The sound box of a small table zither is a glued frame between two panels. This is the lower panel. Origin at the head corner of the straight bass edge, x to the tail, y to the treble, in mm.
- Plan, shared with the frame: (0,0), (448,0), (431.9,230); arc through (345,248) to (280,238); tangent hollow arc to (223,239.1); (0,97). Corners at x = 0 and x = 223 have 3 mm radii.
- Eight 6 x 30 mm dowels pass through the 25 mm frame at (14,12), (220,224), (414,40), (404,190), (75,10), (375,10), (290,224), (370,224). The upper panel has room for 2 mm of each.
- String pull puts about 2.3 kN of tension along the panel at x = 290, where it is 241 mm wide.
- Three 14 mm feet are stuck underneath.
- Indoors, 30 to 70 % humidity; 3,000 a year.

The panel must stay flat at this width through the seasons, so it is birch plywood; a solid board would swell and shrink across its grain and work against the frame.

Stock 6 mm sheet is enough for the load: 2,300 N / (241 x 6 mm) = 1.6 MPa. It also has depth for the dowels. With 25 mm in the frame and 2 mm at most above, 3 mm must go into this panel. The blind holes are 3.3 mm deep, which leaves 2.7 mm of wood, so the underside stays whole. At 6.1 mm wide they let the dowels slip in and keep the layers from sliding in the press.

The blank is routed 1 mm oversize with its holes in the same set-up, then trimmed flush with the glued frame. The lower edge is rounded to 2 mm, since it rests on laps. The underside is otherwise flat, for the feet. Black lacquer closes the edges.

CAD program (OpenSCAD, mm):

```openscad
/* Back. */

$fn = 96;

LENGTH = 448;
WIDTH = 248;
HEAD_W = 97;
TAIL_W = 230;
DIAGONAL = 32.5;
TAIL_SLANT = 4;
HORN_X = 223;
BULGE_X = 345;
WAIST = [280, 238];  // where the treble edge turns hollow
CORNER_R = 3;
BACK_EDGE_R = 2;
BACK_T = 6;
DOWEL_HOLE = 6.1;
DOWEL_IN_BACK = 3.3;
DOWELS = [
    ["Pin block", [[14, 12], [220, 224]]],
    ["Tail block", [[414, 40], [404, 190]]],
    ["Bass rail", [[75, 10], [375, 10]]],
    ["Treble rail", [[290, 224], [370, 224]]]
];
RISE = tan(DIAGONAL);
TAIL_X = LENGTH - TAIL_W * tan(TAIL_SLANT);
ALL_DOWELS = [for (places = DOWELS) each places[1]];
eps = 0.01;

function angle(v) = atan2(v[1], v[0]);
function unit(v) = v / norm(v);

// Points of an arc in n steps, leaving out `skip` points at each end
function arc(centre, r, from, to, n, skip = 0) =
    [for (i = [skip : n - skip])
        let (a = from + (to - from) * i / n)
        centre + r * [cos(a), sin(a)]];

// Centre of the circle through three points
function circle_centre(p, q, s) =
    let (a = p - q, b = s - q, aa = a * a, bb = b * b)
    q + [b[1] * aa - a[1] * bb, a[0] * bb - b[0] * aa] / (2 * cross(a, b));

// Plan of the sound box, counterclockwise, with its head corners rounded
function outline() =
    let (
        horn = [HORN_X, HEAD_W + HORN_X * RISE],
        tail = [TAIL_X, TAIL_W],

        // bulge of the treble edge
        bulge_c = circle_centre(tail, [BULGE_X, WIDTH], WAIST),
        bulge_r = norm(WAIST - bulge_c),

        // hollow, tangent to the bulge at the waist
        out = unit(WAIST - bulge_c),
        chord = horn - WAIST,
        hollow_r = (chord * chord) / (2 * (chord * out)),
        hollow_c = WAIST + hollow_r * out,

        // centres of the rounded corners along the diagonal
        head_c = [CORNER_R, HEAD_W + CORNER_R * RISE - CORNER_R / cos(DIAGONAL)],
        along = [cos(DIAGONAL), sin(DIAGONAL)],
        q = head_c - hollow_c,
        reach = hollow_r + CORNER_R,
        horn_c = head_c
            + along * (-(q * along) - sqrt(pow(q * along, 2) - q * q + reach * reach)),
        horn_a = angle(hollow_c - horn_c)
    )
    concat(
        [[LENGTH, 0]],
        arc(bulge_c, bulge_r, angle(tail - bulge_c), angle(WAIST - bulge_c), $fn / 2),
        arc(hollow_c, hollow_r, angle(WAIST - hollow_c), angle(horn_c - hollow_c), $fn / 2, skip = 1),
        arc(horn_c, CORNER_R, horn_a, 90 + DIAGONAL, $fn / 4),
        arc(head_c, CORNER_R, 90 + DIAGONAL, 180, $fn / 4),
        arc([CORNER_R, CORNER_R], CORNER_R, 180, 270, $fn / 4)
    );

// Moves every side of a counterclockwise polygon inwards by d
function inset(points, d) =
    let (n = len(points))
    [for (i = [0 : n - 1])
        let (
            e1 = unit(points[i] - points[(i + n - 1) % n]),
            e2 = unit(points[(i + 1) % n] - points[i]),
            n1 = [-e1[1], e1[0]],
            n2 = [-e2[1], e2[0]]
        )
        points[i] + d * (n1 + n2) / (1 + n1 * n2)];

// Plate with its lower edge rounded
module rounded_plate(points, t, r) {
    n = len(points);
    steps = $fn / 4;
    // [inset, height] of each ring, from the bottom up
    rings = concat(
        [for (i = [0 : steps])
            let (a = 90 * i / steps)
            [r * (1 - sin(a)), r * (1 - cos(a))]],
        [[0, t]]
    );
    last = len(rings) - 1;

    polyhedron(
        points = [for (ring = rings) for (p = inset(points, ring[0])) [p[0], p[1], ring[1]]],
        faces = concat(
            [[for (j = [0 : n - 1]) j]],
            [[for (j = [n - 1 : -1 : 0]) last * n + j]],
            [for (k = [0 : last - 1]) for (j = [0 : n - 1])
                let (
                    j2 = (j + 1) % n,
                    a = k * n + j,
                    b = (k + 1) * n + j,
                    c = (k + 1) * n + j2,
                    d = k * n + j2
                )
                each [[a, b, c], [a, c, d]]]
        ),
        convexity = 4
    );
}

module back() {
    difference() {
        rounded_plate(outline(), BACK_T, BACK_EDGE_R);
        for (place = ALL_DOWELS)
            translate([place[0], place[1], BACK_T - DOWEL_IN_BACK])
                cylinder(d = DOWEL_HOLE, h = DOWEL_IN_BACK + eps);
    }
}

back();
```
